A turning cross-arm on a welding positioner is a closed welded box. We need its rear wall, which takes the drive torque from the hub. Datum: the hub axis, at the wall's outer face.

- Hub: a 256 mm disc welded to the outer face. Its eight M12 cap screws, heads 18 mm across on a 150 mm circle, go in from inside the box. Cables pass the middle.
- End plates: inner faces 365 mm to each side; their rear edges lie 145 mm forward of the datum face.
- Lids above and below, inner faces 260 mm apart, are cut to follow this wall.
- Cable access on both sides of the hub, each closed by a 170 × 240 mm cover with M5 screws at 150 × 220 mm.
- Load: 14 kN m about the hub axis when the rotor hits its stop.
- 50 a year.

One strip of 8 mm S235, laser-cut and bent twice, makes the whole wall without a welded corner. It is 260 mm wide to fit between the lids. The middle is flat for 420 mm, and each side slopes forward at about 43° to meet its end plate.

The stop's 14 kN m enters round the 256 mm hub disc. In the wall that gives 14 × 10⁶ / (2π × 128² × 8) = 17 MPa of shear.

A 184 mm opening lies on the hub axis. The screw heads reach a radius of 84 mm, so each has 8 mm of room, and the edge stays inside the hub's weld.

Each slope is 212 mm long and holds a 130 × 200 mm window with 15 mm corners. Four M5 threads surround it, tapped straight into the wall; 8 mm of thread is enough without nuts, which nobody could hold once the cover is on.

CAD program (OpenSCAD, mm):

```openscad
// Cross-arm rear. The hub's axis is y, and the wall's outer face lies at y = 1220 and looks toward +y; the lids lie at +z and -z.

$fn = 96;

ARM_HALF = 140;
ARM_END = 385;
ARM_WALL = 8;
ARM_LID = 10;
ARM_END_PLATE = 20;
ARM_REAR = [[210, 1220], [ARM_END - ARM_END_PLATE, 1075]];
HUB_OPENING = 184;
HATCH_WINDOW = [130, 200];
HATCH_SCREWS = [150, 220];
BEND_RADIUS = 10;  // inside the bend

WALL_HALF = ARM_HALF - ARM_LID;
ARM_SLANT = ARM_REAR[1] - ARM_REAR[0];
BEND = atan2(-ARM_SLANT.y, ARM_SLANT.x);
eps = 0.01;

function corners(size) = [for (s = [[-1, -1], [1, -1], [1, 1], [-1, 1]]) [s.x * size.x / 2, s.y * size.y / 2]];

function arc(centre, radius, from, to, steps = 24) =
    [for (i = [0:steps]) let (a = from + (to - from) * i / steps) centre + radius * [cos(a), sin(a)]];

function both_ways(points) =
    concat(points, [for (i = [len(points) - 1:-1:0]) [-points[i].x, points[i].y]]);

// Holes that go into the face which lies at z = 0. A hole of a thread's size is tapped.
module holes(spots, diameter, depth) {
    for (spot = spots)
        translate([spot.x, spot.y, -depth - eps])
            cylinder(d = diameter, h = depth + 2 * eps);
}

// A window and its four tapped holes, in a wall whose outer face lies at z = 0.
module hatchway(wall) {
    translate([0, 0, -wall - eps])
        linear_extrude(wall + 2 * eps)
            offset(r = 15) offset(delta = -15)
                square(HATCH_WINDOW, center = true);
    holes(corners(HATCH_SCREWS), 5, wall);
}

// Bent sheet: the slanted ends are cut square to the metal.
module folded_wall() {
    outer = BEND_RADIUS + ARM_WALL;
    centre = ARM_REAR[0] - [outer * tan(BEND / 2), outer];
    inward = -[sin(BEND), cos(BEND)];
    linear_extrude(2 * WALL_HALF, center = true)
        polygon(both_ways(concat(
            arc(centre, outer, 90, 90 - BEND),
            [ARM_REAR[1], ARM_REAR[1] + ARM_WALL * inward],
            arc(centre, BEND_RADIUS, 90 - BEND, 90)
        )));
}

module cross_arm_wall() {
    hatch = ARM_REAR[0] + ARM_SLANT / 2;
    difference() {
        folded_wall();
        translate([0, ARM_REAR[0].y, 0])
            rotate([-90, 0, 0])
                holes([[0, 0]], HUB_OPENING, ARM_WALL, $fn = 240);
        for (turn = [0, 180])
            rotate([0, turn, 0])
                translate([hatch.x, hatch.y, 0])
                    rotate([-90, 0, -BEND])
                        hatchway(ARM_WALL);
    }
}

cross_arm_wall();
```
